An operator's touch screen sits under a steel hood that keeps spray off. The hood's front has an opening, and this part closes it so that the screen can still be read. Yearly need: 12.

Measured from the hood's centre line and its lower edge:

- Opening: 280 mm wide, from the lower edge up to 202 mm.
- Four M5 screws pass through the hood's front at x = ±122, height 213, and x = ±152, height 30. They are 12 mm long, the hood's front is 2 mm thick, and each takes a plain nut, 8 mm across flats and 4.7 mm high, straight on the back of this part.
- Behind the front, the flat inner face runs to x = ±176, and the hood's roof is at 228 mm.
- The operator reaches the screen from below, so nothing may hang under the lower edge.
- Room at 4 °C, washed with warm water, so temperature swings of about 30 K.

The screen must stay readable through a part that gets splashed and wiped. Clear acrylic, 4 mm thick, does that without the splinters of glass near food. It is laser-cut flat, which also leaves a smooth edge where the hand passes below.

At 330 x 225 mm it overlaps the opening by 25 mm at each side and 23 mm at the top. It ends level with the hood's lower edge and stays 11 mm inside the flat face at each side.

Acrylic moves more than steel. Over the 304 mm between the lower screws, 30 K changes it by about 0.6 mm, and steel by 0.15 mm. The holes are therefore 6 mm for M5 screws. About 9 mm of material remains outside the upper holes, and 10 mm beside the lower ones.

Plain nuts straight on the pane do not suit these holes. At 8 mm across flats they overlap a 6 mm hole by 1 mm, and by only 0.5 mm on one side when the screw touches the hole's wall. Drawn tight, they bite into the acrylic, hinder its sliding and can start cracks. The hood's designer is therefore asked for other fittings on all four screws, before the pane is fitted. Each nut needs a washer of 5.3 x 10 x 1 mm under it. The washer stops the biting, but a tight nut would still hold the pane from sliding. The nuts must therefore be drawn only snug, and be M5 lock nuts with a nylon ring, 5 mm high, so that they don't work loose. Front, pane, washer and nut then add up to 12 mm, so the screws must be 16 mm long instead of 12 mm. The 6 mm holes suit these fittings: the washer overlaps the hole by more than 1 mm all round, even when the screw touches the hole's wall.

The part in CadQuery (millimetres):

```python
"""Pane. x = 0 is the hood's centre line. The hood's lower edge is at y = 170, so every height here is 170 more than from that edge."""

import cadquery as cq

BOX_H = 400
VISOR_H = 230
PANE_W = 280
PANE_T = 4
PANE_SCREWS = ((-122, 383), (122, 383), (-152, 200), (152, 200))

y0, y1 = BOX_H - VISOR_H, BOX_H - 5

pane = (
    cq.Workplane("XY")
    .center(0, (y0 + y1) / 2)
    .rect(PANE_W + 50, y1 - y0)
    .extrude(PANE_T)
    .edges("|Z")
    .fillet(5)
)

holes = cq.Workplane("XY").pushPoints(PANE_SCREWS).circle(6 / 2).extrude(PANE_T)

result = pane.cut(holes)
```
